A curved light strip shines through a window in the front of a desk fan. This part covers the strip and must leave a clear view of it. Sizes in mm: z forward from the inner face of the front wall, radii from the fan's axis.

- Window: 13 wide on an arc of radius 90.6, between end centres at ±16.7° about the top, with round ends. The wall is 2 thick, and the window flares over its front 0.6.
- Lamp: board face at z=-5, 13.8 wide, screwed on from behind; emitter on the same arc, 10.4 wide and 1.5 high.
- Free room behind the wall: radius 83 to 99, and up to 22° each side of the top.
- The part must not fall out or be pushed in, and has no screws of its own.
- The lamp's board reaches about 70 °C in a 40 °C room.
- 200,000 a year.

Clear polycarbonate suits a cover that sits against a 70 °C board, because it stays stiff well above that. It is moulded in a polished cavity.

The lens is a shallow trough, open toward the lamp. Its front is 12.8 mm wide, 0.1 mm clear of the window on each side. Behind the wall it steps out by 0.7 mm all round, which the draft widens to 0.8 mm at the lamp. This flange is 5 mm deep, exactly the space between wall and lamp board, so screwing on the lamp traps the lens without fasteners.

The front face ends at z=1.4, where the window's flare begins, so it lies 0.6 mm below the surface and is spared from scratches. The hollow is 10.8 mm wide, which clears the emitter by 0.2 mm a side, and the front is 1.2 mm thick. The gate goes on the flange, where the wall hides its mark.

CAD program (FreeCAD, mm):

```python
"""Lens. The z axis is the fan's axis, +y is up, and the wall's inner face lies at z=26."""

import math

import FreeCAD as App
import Part
from FreeCAD import Vector

WALL = 2
RIB = 1.2
PLAY = 0.2
FACE = 28
LAMP_R, LAMP_HALF, WINDOW_W, WINDOW_RIM = 90.6, 16.7, 13, 0.6
LAMP_Z = 21
LENS_WALL = 1
LENS_FLANGE = 0.8


def lamp_slot(width, z, height, half=LAMP_HALF, taper=1):
    low = width / 2
    high = low - height * math.tan(math.radians(taper))
    top = z + height
    origin, axis = Vector(0, 0, 0), Vector(0, 0, 1)
    profile = Part.makePolygon([
        Vector(LAMP_R - low, 0, z),
        Vector(LAMP_R + low, 0, z),
        Vector(LAMP_R + high, 0, top),
        Vector(LAMP_R - high, 0, top),
        Vector(LAMP_R - low, 0, z),
    ])
    arc = Part.Face(profile).revolve(origin, axis, 2 * half)
    arc.rotate(origin, axis, 90 - half)
    center = Vector(LAMP_R, 0, z)
    end = Part.makeCone(low, high, height, center, axis, 180)
    left = end.rotated(origin, axis, 90 + half)
    right = end.rotated(center, axis, 180).rotated(origin, axis, 90 - half)
    return arc.multiFuse([left, right]).removeSplitter()


flange = lamp_slot(WINDOW_W - PLAY + 2 * LENS_FLANGE, LAMP_Z, FACE - WALL - LAMP_Z)
window = lamp_slot(WINDOW_W - PLAY, FACE - WALL, WALL - WINDOW_RIM)
hollow = lamp_slot(WINDOW_W - PLAY - 2 * LENS_WALL, LAMP_Z, FACE - WINDOW_RIM - LAMP_Z - RIB)

result = flange.fuse(window).cut(hollow).removeSplitter()
Part.show(result)
```
